- Surrounds the four propellers of a toy quadcopter, so that walls meet the guard first. 100,000 a year.
- Datum: craft axis, ground at z = 0.
- Propellers: 135 mm across, axes at (±80, ±80), blades between z = 49 and 57.
- Support: four posts of the central frame, 3.8 mm across, tops at z = 44, radius 30.5, at 0°, 87°, 180° and 267°, for 1.7 mm screws.
- Dome: 76.6 mm across, sits at z = 55, with four 6 mm wide hooks at 0°, 90°, 180° and 270° that catch under a face at z = 47.7.
- Clip-on bumpers, one per propeller, facing +x or -x. Each has a 7 x 1.1 mm tongue and two 6 mm barbs, 15° to either side.
- Lamps on the frame reach up to z = 40.7 and must not be covered.
- Flight board inside the frame, to be hidden from the side. The frame is round, 74 mm across inside, with its rim at z = 41.5. The motors' leads loop over the board up to z = 52.5.
- Wanted: a level knock of 30 N on the rim without damage.
- Fits 365 x 365 mm; as light as possible.

Everything hangs from four posts near the centre, so the rings are long cantilevers and mass counts twice. I mould the whole guard in one piece of polypropylene, which bends in a crash without cracking.

Each opening is 146 mm, about 5 mm clear of the blade tips. The skin is 1.7 mm: a top sloping at 14° and an outer skirt reaching 13 mm below the opening's edge. This angle section is stiffer than a flat band of the same mass. Neighbouring rings meet in a web, where two 1.05 mm ribs cross under the neck and take its bending and twist. Gussets lead from the ribs to the screw wells.

The 30 N knock sets the skin. I estimate that with 0.95 mm a ring folds down near 10 N, a third of the need. The folding load of a thin open section goes with the square of its wall: 10 x (1.7 / 0.95)² = 32 N. The thicker skin costs some 20 g: it takes the craft from 145 g to 165 g, and the propellers lift 265 g. As the 10 N is an estimate, the first mouldings must take the 30 N knock before the rest are made. Windows in the deck under the dome save material.

The part in FreeCAD (millimetres):

```python
"""Guard."""

import math
import FreeCAD as App
import Part
from FreeCAD import Vector

ROTOR_SPAN, HEIGHT = 160, 65                        # between neighbouring rotors; to the top of the dome
ROTOR_R = ROTOR_SPAN / math.sqrt(2)
QUARTERS = (0, 90, 180, 270)
WALL = 1.0
DRAFT = 1
PIN_DRAFT = 0.7
RIB_DRAFT = 0.55
CLEAR_D = 2.0
BOSS_D = 3.8
WELL_BORE = 3.8
WELL_D = 5.6
RING_Z, RING_DROOP = 50, 3.8
RING_IN, RING_OUT, RING_DEPTH, RING_WALL = 73, 83.2, 13, 1.7       # the skin is sized for a level knock of 30 N; at 0.95 a ring folds near 10 N
CROWN_SLOPE, SKIRT_DRAFT, CREASE_R, LIP_DEPTH, NOTCH_R = 14, 5, 1.8, 2.6, 10.5
DOME_R = 38.3
DOME_Z = 55
PLINTH_Z, COLLAR_R, COLLAR_Z = 48, 35.8, 41
TONGUE_R = 78.8
TONGUE_T = 1.1
TONGUE_W = 7
CLIP_AT = 15
CLIP_W = 6
CLIP_Z = -11
DECK_WINDOW_R, DECK_WINDOW_D = 20, 24
COLLAR_WALL = 0.8
GUARD_POSTS, GUARD_POST_R, GUARD_POST_Z, SPIGOT = (0, 87, 180, 267), 30.5, 44, 0.8      # at the webs' roots; uneven, so the bumpers come to the sides
BRACE_ANGLE, BRACE_REACH, BRACE_W, BRACE_END_Z, BRACE_KNOT = 12.5, 47.2, 1.05, 41.5, (8, 1.9)       # two ribs cross under each web
BRACE_Z = GUARD_POST_Z - SPIGOT
HOOK_W = 6
HOOK_Z = 47.7
LEDGE_TOP = 51.3
SLIP = 0.15
LATCH_PLAY = 0.2
O, X, Y, Z = Vector(0, 0, 0), Vector(1, 0, 0), Vector(0, 1, 0), Vector(0, 0, 1)
RING = App.Placement(O, App.Rotation(Z, 45)) * App.Placement(Vector(ROTOR_R, 0, RING_Z), App.Rotation(Y, RING_DROOP))


def tan(degrees):
    return math.tan(math.radians(degrees))


def polar(r, degrees, z=0):
    return Vector(r * math.cos(math.radians(degrees)), r * math.sin(math.radians(degrees)), z)


def across(points, width):
    """A side view of (x, z) points, extruded evenly to both sides of y = 0."""
    corners = [Vector(x, -width / 2, z) for x, z in points]
    return Part.Face(Part.makePolygon(corners + corners[:1])).extrude(Vector(0, width, 0))


def drafted(x0, x1, y0, y1, z0, z1, draft=DRAFT):
    """An oblong at z0, extruded to z1 with its sides leaning in by the draft; a negative draft leans them out."""
    def plan(z, d):
        corners = [Vector(x0 + d, y0 + d, z), Vector(x1 - d, y0 + d, z), Vector(x1 - d, y1 - d, z), Vector(x0 + d, y1 - d, z)]
        return Part.makePolygon(corners + corners[:1])

    return Part.makeLoft([plan(z0, 0), plan(z1, abs(z1 - z0) * tan(draft))], True, True)


def post(d, z0, z1, draft=DRAFT):
    """A round of diameter d at z0 that narrows by its draft toward z1."""
    height = abs(z1 - z0)
    return Part.makeCone(d / 2, d / 2 - height * tan(draft), height, Vector(0, 0, z0), Vector(0, 0, z1 - z0))


def crown_z(r, inset=0):
    """Height of a ring's sloping top at radius r, in the ring's frame."""
    return -(r - RING_IN) * tan(CROWN_SLOPE) - inset / math.cos(math.radians(CROWN_SLOPE))


def skirt_r(z, inset=0):
    return RING_OUT - inset - (z + RING_DEPTH) * tan(SKIRT_DRAFT)


def ring_body(inset=0.0):
    """One ring with its webs, filled, in the ring's frame. With an inset: the room under its skin, open below."""
    foot = -RING_DEPTH - 2 * bool(inset)
    reach = RING_OUT + NOTCH_R
    bearing = 135 - math.degrees(math.acos(ROTOR_SPAN / 2 / reach))     # toward the notch between two rings
    centre = polar(reach, bearing)

    def flip(p):
        return Vector(p.x, -p.y, p.z)

    def outline(z):
        r = skirt_r(z, inset)
        notch = [centre + polar(reach - r, a, z) for a in (bearing + 180, 235, 200)]
        beyond = Vector(-ROTOR_R - 10, notch[2].y, z)
        curves = [
            Part.Arc(flip(notch[0]), Vector(r, 0, z), notch[0]),
            Part.Arc(notch[0], notch[1], notch[2]),
            Part.LineSegment(notch[2], beyond),
            Part.LineSegment(beyond, flip(beyond)),
            Part.LineSegment(flip(beyond), flip(notch[2])),
            Part.Arc(flip(notch[2]), flip(notch[1]), flip(notch[0])),
        ]
        return Part.Wire([c.toShape() for c in curves])

    body = Part.makeLoft([outline(foot), outline(4)], True, True)

    # the crown
    inner, outer = RING_IN - 4, ROTOR_R - 10
    profile = [(0, crown_z(inner, inset)), (inner, crown_z(inner, inset)), (outer, crown_z(outer, inset)),
               (ROTOR_SPAN, crown_z(outer, inset)), (ROTOR_SPAN, 10), (0, 10)]
    corners = [Vector(-r, 0, z) for r, z in profile]
    body = body.cut(Part.Face(Part.makePolygon(corners + corners[:1])).revolve(O, Z, 360))

    crease = []
    for e in body.Edges:
        p = e.valueAt((e.FirstParameter + e.LastParameter) / 2)
        if min(v.Z for v in e.Vertexes) > -8 and abs(math.hypot(p.x, p.y) - RING_OUT - 2) < 6 and p.x > -RING_IN / 2:
            crease.append(e)
    return body.makeFillet(max(CREASE_R - inset, 0.5), crease)      # the skin's inside corner stays rounded


def opening(inset=0.0, foot=-30):
    """The cone inside a ring's lip, in the ring's frame; with an inset, the back of the lip."""
    def lip_r(z):
        return RING_IN + inset + z * tan(SKIRT_DRAFT)

    return Part.makeCone(lip_r(foot), lip_r(5), 5 - foot, Vector(0, 0, foot))


QUADRANT = Part.makeBox(2 * ROTOR_SPAN, 2 * ROTOR_SPAN, 3 * HEIGHT, Vector(0, 0, -HEIGHT))
GUARD_SCREWS = [polar(GUARD_POST_R, a) for a in GUARD_POSTS]
BUMPER_SEAT = RING * App.Placement(O, App.Rotation(Z, -45))


def clip_notches():
    """Two notches in the foot of the skirt, behind the bumper, which take its barbs."""
    half = CLIP_W / 2 + 1
    notch = drafted(RING_OUT - 3, RING_OUT + 1.5, -half, half, -RING_DEPTH - 1, CLIP_Z + LATCH_PLAY, 8)
    return [notch.rotated(O, Z, side * CLIP_AT) for side in (-1, 1)]


def web_braces():
    """Two ribs from the collar to the skirts, which cross under the neck of the web on +x: they take its bending and its twist."""
    neck, low, (long, wide) = ROTOR_SPAN / 2, BRACE_END_Z - 1, BRACE_KNOT
    rib = drafted(-BRACE_REACH, BRACE_REACH, -BRACE_W / 2, BRACE_W / 2, DOME_Z, low, RIB_DRAFT)
    knot = drafted(-long / 2, long / 2, -wide / 2, wide / 2, DOME_Z, low, RIB_DRAFT)
    braces = rib.rotated(O, Z, -BRACE_ANGLE).fuse([rib.rotated(O, Z, BRACE_ANGLE), knot]).removeSplitter()
    side_view = across([(0, BRACE_Z), (neck, BRACE_Z), (neck + BRACE_REACH, BRACE_END_Z), (neck + BRACE_REACH, HEIGHT), (0, HEIGHT)], neck)
    return braces.translated(Vector(neck, 0, 0)).common(side_view)


def well_gussets():
    """Two gussets lead from each screw well to the roots of its web's ribs."""
    gussets = []
    for quarter, well in zip(QUARTERS, GUARD_SCREWS):
        for side in (-1, 1):
            root = Vector(ROTOR_SPAN / 2, 0, 0) - polar(BRACE_REACH, side * BRACE_ANGLE)
            span = App.Rotation(Z, quarter).multVec(root) - well
            gusset = drafted(0, span.Length, -BRACE_W / 2, BRACE_W / 2, DOME_Z - RING_WALL / 2, BRACE_Z, RIB_DRAFT)
            gussets.append(gusset.rotated(O, Z, math.degrees(math.atan2(span.y, span.x))).translated(well))
    return gussets


def make_guard():
    under, half = DOME_Z - RING_WALL, HOOK_W / 2
    ring, seat = RING.toMatrix(), BUMPER_SEAT.toMatrix()
    braces = [web_braces().rotated(O, Z, a) for a in QUARTERS[:2]]

    # one ring and its webs: a sloping top, an outer skirt and a short inner lip; a quarter of the dome's plinth. The ribs stay as it is hollowed
    guard = ring_body().transformed(ring).fuse(post(2 * DOME_R + 0.2, PLINTH_Z, DOME_Z)).common(QUADRANT)
    room = ring_body(RING_WALL).cut(opening(RING_WALL + 0.1, -LIP_DEPTH))
    guard = guard.cut(room.transformed(ring).cut(braces))
    guard = guard.cut(post(2 * (DOME_R - WALL - 0.3), under, COLLAR_Z, -DRAFT).cut(braces))
    guard = guard.cut(opening().transformed(ring))
    slot = Part.makeBox(TONGUE_T + 2 * SLIP, TONGUE_W + 2 * SLIP, 4 * RING_WALL,
                        Vector(TONGUE_R - SLIP, -TONGUE_W / 2 - SLIP, crown_z(TONGUE_R) - 2 * RING_WALL))
    guard = guard.cut(slot.transformed(seat))       # slot for the bumper's tongue, right through the sloping skin
    guard = guard.cut([notch.transformed(seat) for notch in clip_notches()])
    guard = guard.removeSplitter()
    guard = guard.fuse(guard.mirror(O, X)).removeSplitter()
    guard = guard.fuse(guard.mirror(O, Y)).removeSplitter()

    # collar that hides the board
    collar = post(2 * COLLAR_R, under, COLLAR_Z, 0.6).cut(post(2 * (COLLAR_R - COLLAR_WALL) - 0.4, under, COLLAR_Z, -0.6))
    guard = guard.fuse(collar).removeSplitter()
    guard = guard.fuse(well_gussets()).removeSplitter()

    # windows in the deck
    window = post(DECK_WINDOW_D, DOME_Z, under)
    guard = guard.cut([window.translated(polar(DECK_WINDOW_R, 45 + a)) for a in QUARTERS])

    # screw wells, each with a recess that pilots on a post of the hub
    well = post(WELL_D + 0.4, under, GUARD_POST_Z - SPIGOT)
    guard = guard.fuse([well.translated(p) for p in GUARD_SCREWS]).removeSplitter()
    for tool in (
        post(WELL_BORE + 0.3, DOME_Z, GUARD_POST_Z + WALL),
        post(BOSS_D + 0.4, GUARD_POST_Z - SPIGOT, GUARD_POST_Z, 10),
        Part.makeCylinder(CLEAR_D / 2, WALL, Vector(0, 0, GUARD_POST_Z)),
    ):
        guard = guard.cut([tool.translated(p) for p in GUARD_SCREWS])

    # ledges and notches for the dome's hooks
    ledge = drafted(DOME_R - 0.5, DOME_R + 1.5, -half - 1.4, half + 1.4, LEDGE_TOP, HOOK_Z)
    guard = guard.fuse([ledge.rotated(O, Z, a) for a in QUARTERS]).removeSplitter()
    for z in (HOOK_Z - 1, DOME_Z + 1):
        notch = drafted(COLLAR_R + 0.5, DOME_R + 0.2, -half - SLIP, half + SLIP, LEDGE_TOP, z, -PIN_DRAFT)
        guard = guard.cut([notch.rotated(O, Z, a) for a in QUARTERS])
    return guard.removeSplitter()


result = make_guard()
Part.show(result)
```
